We need a clamp that gives a round frame tube a firm, flat mounting point. The tube is 19.05 mm across and has no holes, and the clamp must be free to slide along it until it is tightened. The seat lies 26 mm from the tube's axis and takes an M5 screw square to it. Four of the clamps carry a winch on a water-landing drone. There a 9.5 mm sleeve stands on the seat, the screw reaches 8.6 mm in, and a hard landing presses down with about 140 N. The other four hold hydrophones with 7 mm studs, under water. Salt spray is constant. Each drone uses eight, so 160 a year.

One slit ring with a foot does the job without drilling the tube. It is milled from 6061-T6 and anodised against salt. The outline is constant over its 16 mm width, so one set-up cuts the ring, ear and foot, with 3.5 mm inside corners for the cutter.

The bore is 19.13 mm, which slides on the tube, and the ring's wall is 2.7 mm. An M4 screw in the ear closes a 1.2 mm slit. It sits 17 mm from the axis and threads into the upper half of the ear, so no nut is needed.

The foot is 14 x 16 mm, enough to seat the whole 9.5 mm sleeve. Its M5 thread is 11.5 mm deep for the 8.6 mm of screw. The core hole ends 13.9 mm down, which leaves about 2.5 mm of metal over the bore, so the screw can never touch the tube.

The model, in build123d:

```python
"""Rail saddle."""

from build123d import *

PITCH = {3: 0.5, 4: 0.7, 5: 0.8, 6: 1, 8: 1.25, 10: 1.5}  # ISO 261 coarse
CLEAR = {3: 3.4, 4: 4.5, 5: 5.5, 6: 6.6, 8: 9, 10: 11}  # ISO 273 medium
CLAMP_FIT, SLIT, LEAD_IN = 0.08, 1.2, 0.4
TUBE_D = 19.05
THICK_D = 25.4
BEAM_Z = 375
BAR_Z = 592
SADDLE_W, SADDLE_WALL, SADDLE_FOOT, SADDLE_BLEND, SADDLE_THREAD, LONG_THREAD = 16, 2.7, 14, 3.5, 11.5, 14.5
EAR_SCREW, EAR_END, EAR_LOW, EAR_HIGH = 7.5, 12, -5.5, 8  # from the tube's side; under and over the slit
RAIL_SADDLE_H = 26
ARM_Z = 725
SEAM = 1
LOWER_ROWS = [(SEAM, 372, 301, 1), (14, 363, 297, 0.95), (28, 345, 289, 0.8), (41, 320, 277, 0.6), (54, 290, 259, 0.4), (66, 252, 233, 0.2), (74, 214, 205, 0.1), (78, 175, 173, 0)]
BODY_BOTTOM = -LOWER_ROWS[-1][0]
ARM_D = 28.575
COLLAR_W, COLLAR_WALL, COLLAR_EAR, COLLAR_BOSS = 18, 4.5, 19, 20.5
PIVOT_HOLE = 6.1
FLOAT_Z = 338
FLOAT_WALL = 1.3
RACK_T = 4.76
FLOAT_SADDLE_H = BEAM_Z - FLOAT_Z - FLOAT_WALL - RACK_T
HULL_D = 88.9
BAIL_Z = 80
FORK_W = 26
FORK_GAP = 13.7
FORK_FLOOR = 69
FORK_TOP = 87
Z = Vector(0, 0, 1)
CUT, UP = Mode.SUBTRACT, (Align.CENTER, Align.CENTER, Align.MIN)


def facing(point, way, x_way=None):
    """A place at the point whose z runs that way."""
    return Plane(origin=point, z_dir=way, x_dir=x_way).location


def rod(d, start, end, mode=Mode.ADD):
    way = Vector(end) - Vector(start)
    with Locations(facing(start, way)):
        Cylinder(d / 2, way.length, align=UP, mode=mode)


def hole(d, start, end):
    rod(d, start, end, CUT)


def tapped(m, mouth, way, depth):
    """A blind thread, with its core hole three pitches deeper."""
    hole(m, mouth, Vector(mouth) + way * depth)
    hole(m - PITCH[m], mouth, Vector(mouth) + way * (depth + 3 * PITCH[m]))


def seat(d, start, end, both=True):
    """A bore with a lead-in at its mouth, or at both ends."""
    hole(d, start, end)
    for a, b in [(start, end), (end, start)][: 1 + both]:
        with Locations(facing(a, Vector(b) - Vector(a))):
            Cone(d / 2 + LEAD_IN, d / 2 - LEAD_IN, 2 * LEAD_IN, align=UP, mode=CUT)


def block(xs, ys, zs, mode=Mode.ADD):
    with Locations(tuple(sum(pair) / 2 for pair in (xs, ys, zs))):
        Box(*(abs(b - a) for a, b in (xs, ys, zs)), mode=mode)


def blend(radius):
    """Rounds the inside corners of the sketch for the cutter."""
    offset(amount=radius)
    offset(amount=-radius)


SADDLES = {  # tube, height of the foot, its thread, width, wall, end of the ear
    "Rail saddle": (TUBE_D, RAIL_SADDLE_H, 5, SADDLE_W, SADDLE_WALL, EAR_END),
    "Float saddle": (THICK_D, FLOAT_SADDLE_H, 5, SADDLE_W, SADDLE_WALL, EAR_END),
    "Body saddle": (THICK_D, ARM_Z + BODY_BOTTOM - BAR_Z, 5, SADDLE_W, SADDLE_WALL, EAR_END),
    "Arm collar": (ARM_D, COLLAR_BOSS, 4, COLLAR_W, COLLAR_WALL, COLLAR_EAR),
    "Hull ring": (HULL_D, 0, 0, COLLAR_W, 3.5, EAR_END + 2),
}


def ear_screw(tube, ear):
    return tube / 2 + ear - (EAR_END - EAR_SCREW)


def saddle_outline(tube, foot, thread, wall, ear, fork=False):
    with BuildSketch(Plane.YZ) as outline:
        Circle(tube / 2 + wall)
        with Locations((0, EAR_LOW)):
            Rectangle(tube / 2 + ear, EAR_HIGH - EAR_LOW, align=Align.MIN)
        if foot:
            Rectangle(max(SADDLE_FOOT, 2 * thread), foot, align=(Align.CENTER, Align.MIN))
        if fork:
            Rectangle(FORK_W, FORK_TOP, align=(Align.CENTER, Align.MIN))
            with Locations((0, FORK_FLOOR)):
                Rectangle(FORK_GAP, FORK_TOP, align=(Align.CENTER, Align.MIN), mode=CUT)
        blend(SADDLE_BLEND)
        fillet(outline.vertices().group_by(Axis.X)[-1], 0.8)
    return outline.sketch


def saddle_thread(foot):
    return SADDLE_THREAD if foot < 2 * THICK_D else LONG_THREAD


def make_saddle(tube, foot, thread, wide, wall, ear, fork=False):
    """A slit ring along x with its ear toward +y and, if it has one, a tapped foot or a fork toward +z."""
    end, screw_y = tube / 2 + ear, ear_screw(tube, ear)
    with BuildPart() as saddle:
        extrude(saddle_outline(tube, foot, thread, wall, ear, fork), wide / 2, both=True)
        seat(tube + CLAMP_FIT, (-wide / 2, 0, 0), (wide / 2, 0, 0))
        block((-wide, wide), (0, end), (-SLIT / 2, SLIT / 2), CUT)
        hole(CLEAR[4], (0, screw_y, EAR_LOW), (0, screw_y, 0))
        hole(4, (0, screw_y, 0), (0, screw_y, EAR_HIGH))
        if foot:
            tapped(thread, (0, 0, foot), -Z, saddle_thread(foot))
        if fork:
            hole(PIVOT_HOLE, (0, -FORK_W, BAIL_Z), (0, FORK_W, BAIL_Z))
    return saddle.part


result = make_saddle(*SADDLES['Rail saddle'])
```
